Two camera cores and a rangefinder ride in this box, which hangs by one side from a drone's tilt motor, in rain and dust; complete it weighs about 0.2 kg, and 100 are needed a year. From its centre on the tilt axis (x right seen from in front, y back, z up, mm), the motor's 24 mm face lies at x -35, with four M2 threads on a 16 mm circle, a 5 mm loom bore and 0.06 N m at peak; a 2 mm stop pin sits at z -13.3 on that side; the cores' carrier, 51 x 44, is centred on x -3 with its front at y 22; a 64 x 50 window frame begins at y -25, with screws at (28, -21), (28, 3), (21, 21) and (-28, -21); a 27 x 18 x 16 heat sink is centred on (-19, -22.5, 18.5); a 20 mm balance weight goes on the right, inside x 28.5, under a cover with screws at y -12, z -19 and at y 24, z 6; and a 52 x 18 lid on the roof, centred on y 10, has screws at x -22.5 and 22.5.

The contents go in from three sides, so the housing is a box, 64 x 50 mm and 54 mm deep, open in front for the window frame and behind for the cores' carrier. Sintered PA12 with 1.5 mm walls keeps it light for the motor and forms every boss in place.

The motor screws onto a raised pad 3 mm high. Its screws can be driven only from inside, so the opposite wall has a 20.5 mm hole on the axis for the driver. The balance weight later fills that hole, and a recess 3.5 mm deep leaves room for a cover over it.

Two ledges stop the carrier at y 22, which sets the cores' distance from the windows. An opening of 38 x 13 mm in the roof lets the loom be plugged after the pod is hung. A corner is cut away for the heat sink. No joint has a gasket, so rain still calls for sealant.

CAD program (CadQuery, mm):

```python
"""Pod housing."""

import cadquery as cq

M2_CLEAR = 2.4
TAPPING_PILOT = 1.7  # for 2.2 mm thread-forming screws
BOND = 0.1  # glue line
GM_D = 24
GM_BORE = 5
GM_PCD = 16
STOP_R = 13.3
STOP_PIN = (2, 8)
STOP_PROUD = 3.5
STOP_EAR = 6
POD = (64, 58, 50)
POD_WALL = 1.5
POD_FILLET = 3
BEZEL_T = 4
POD_BOSS = 3
BEZEL_SCREWS = ((28, -21), (28, 3), (21, 21), (-28, -21))
POD_SINK = (27, 18, 16)
POD_SINK_PROUD = (0.5, 2.5, 1.5)
POD_SINK_WINDOW = (20, 9)
BEZEL_BOSS_L = 7
POD_CAP_AT, POD_CAP = (4, -13), (24, 4)
POD_RIDGE_AT, POD_RIDGE = (-19, -6), (20, 7, 2)
POD_FOOT_AT, POD_FOOT = (2, -14), (22, 5)
LID_Y = 10
LID_OPENING = (38, 13)
LID_SCREW_X = 22.5
POCKET_Y, POCKET_TOP, POCKET_DEPTH, POCKET_FILLET = -18, 11, 3.5, 9
SIDE_BOSS_L = 5.4
SIDE_SCREWS = ((-12, -19), (24, 6))
POD_ACCESS_D = 20.5
CAMERA_BACK = 22
POD_PLATE = (51, 44, 2)
POD_PLATE_X = -3
POD_LEDGES = ((-29, 0, 3.4, 40), (24, 11.5, 6, 17))  # place and size

POD_SEAM = cq.Plane.XZ((0, BEZEL_T - POD[1] / 2, 0))  # z points forward, y up
POD_REAR = cq.Plane.XZ((0, POD[1] / 2, 0))
POD_FLOOR = cq.Plane.XZ((0, CAMERA_BACK, 0))  # the cores stand on it
POD_SIDE = cq.Plane.YZ((POD[0] / 2 - POCKET_DEPTH, 0, 0))  # the floor of the side pocket
POD_MOTOR = cq.Plane.YZ((-POD[0] / 2, 0, 0))
POD_SINK_AT = (
    -POD[0] / 2 - POD_SINK_PROUD[0] + POD_SINK[0] / 2,
    -POD[1] / 2 - POD_SINK_PROUD[1] + POD_SINK[1] / 2,
    POD[2] / 2 + POD_SINK_PROUD[2] - POD_SINK[2] / 2,
)
LID_SCREWS = [(s * LID_SCREW_X, 0) for s in (1, -1)]
POD_TOP = (0, LID_Y, POD[2] / 2)
POD_STOP = (-POD[0] / 2 - POD_BOSS, 0, -STOP_R)


def side_pocket(inset=0):
    """The recess in the pod's free side, open below and behind."""
    y, top, r = POCKET_Y - inset, POCKET_TOP + inset, POCKET_FILLET + inset
    return (
        cq.Workplane(POD_SIDE)
        .workplane(offset=-inset)
        .moveTo(y, top - POD[2])
        .lineTo(y, top - r)
        .tangentArcPoint((y + r, top), relative=False)
        .lineTo(y + POD[1], top)
        .lineTo(y + POD[1], top - POD[2])
        .close()
        .extrude(10)
    )


def sink_room(gap):
    """The heat sink's block with a gap all round."""
    return cq.Workplane("XY", origin=POD_SINK_AT).box(*[v + 2 * gap for v in POD_SINK])


def pod_form(inset=0):
    """The pod's outside, or with an inset the room in it, open to the front."""
    back = CAMERA_BACK if inset else POD[1] / 2
    form = (
        cq.Workplane(POD_SEAM)
        .rect(POD[0] - 2 * inset, POD[2] - 2 * inset)
        .extrude(BEZEL_T - POD[1] / 2 - back)
        .edges("|Y")
        .fillet(POD_FILLET - inset)
    )
    if not inset:
        form = form.faces(">Y").chamfer(0.8)
    return form.cut(side_pocket(inset)).cut(sink_room(inset + BOND))


def pod_turret(at, d, h, side):
    return (
        cq.Workplane("XY", origin=(*at, side * (POD[2] / 2 - POD_WALL)))
        .circle(d / 2)
        .extrude(side * (h + POD_WALL))
        .faces(">Z" if side > 0 else "<Z")
        .chamfer(0.8)
    )


pod = (
    pod_form()
    .union(pod_turret(POD_CAP_AT, *POD_CAP, 1))
    .union(pod_turret(POD_FOOT_AT, *POD_FOOT, -1))
)
ridge = (
    cq.Workplane("XY", origin=(*POD_RIDGE_AT, POD[2] / 2))
    .rect(*POD_RIDGE[:2])
    .extrude(POD_RIDGE[2])
    .edges("|Z")
    .fillet(2)
)
pod = pod.union(ridge).cut(sink_room(BOND))
pod = pod.union(cq.Workplane(POD_MOTOR).circle(GM_D / 2 - 1.6).extrude(-POD_BOSS))
pod = pod.cut(pod_form(POD_WALL))

# screw bosses
pod = pod.union(cq.Workplane(POD_SEAM).pushPoints(BEZEL_SCREWS).circle(3).extrude(-BEZEL_BOSS_L))
pod = pod.cut(
    cq.Workplane(POD_SEAM).pushPoints(BEZEL_SCREWS).circle(TAPPING_PILOT / 2).extrude(1 - BEZEL_BOSS_L)
)

# lets the pod's air into the heat sink
pod = pod.cut(
    cq.Workplane("XY", origin=(POD_SINK_AT[0], POD_SINK_AT[1] + POD_SINK[1] / 2, POD_SINK_AT[2] - 0.5))
    .box(POD_SINK_WINDOW[0], 4 * POD_WALL, POD_SINK_WINDOW[1])
)

# the seat of the back plate, and the ledges that it stops on
pod = pod.cut(
    cq.Workplane(POD_REAR)
    .moveTo(POD_PLATE_X, 0)
    .rect(POD_PLATE[0] + 2 * BOND, POD_PLATE[1] + 2 * BOND)
    .extrude(POD[1] / 2 - CAMERA_BACK)
)
for x, z, *size in POD_LEDGES:
    pod = pod.union(cq.Workplane(POD_FLOOR).moveTo(x, z).rect(*size).extrude(POD_WALL))

# the pitch stop's pin
pod = pod.union(
    cq.Workplane("YZ", origin=POD_STOP).circle(STOP_EAR / 2).extrude(STOP_PIN[1] - STOP_PROUD + 1)
)
pod = pod.cut(
    cq.Workplane("YZ", origin=POD_STOP)
    .circle(STOP_PIN[0] / 2 + BOND / 2)
    .extrude(STOP_PIN[1] - STOP_PROUD)
)

pod = pod.cut(
    cq.Workplane(POD_MOTOR)
    .circle(GM_BORE / 2 + 0.7)
    .polarArray(GM_PCD / 2, 45, 360, 4)
    .circle(M2_CLEAR / 2)
    .extrude(POD_BOSS, both=True)
)

pod = pod.union(cq.Workplane(POD_SIDE).pushPoints(SIDE_SCREWS).circle(2.4).extrude(-SIDE_BOSS_L))
# the way for the driver to the pitch motor's screws
pod = pod.cut(
    cq.Workplane(POD_SIDE)
    .circle(POD_ACCESS_D / 2)
    .pushPoints(SIDE_SCREWS)
    .circle(TAPPING_PILOT / 2)
    .extrude(-SIDE_BOSS_L)
)

# the loom is plugged through this opening
pod = pod.cut(cq.Workplane("XY", origin=POD_TOP).box(*LID_OPENING, 2 * POD_WALL))
pod = pod.union(
    cq.Workplane("XY", origin=POD_TOP).pushPoints(LID_SCREWS).circle(2.5).extrude(1 - BEZEL_BOSS_L)
)
pod = pod.cut(
    cq.Workplane("XY", origin=POD_TOP)
    .pushPoints(LID_SCREWS)
    .circle(TAPPING_PILOT / 2)
    .extrude(1 - BEZEL_BOSS_L)
)

result = pod
```
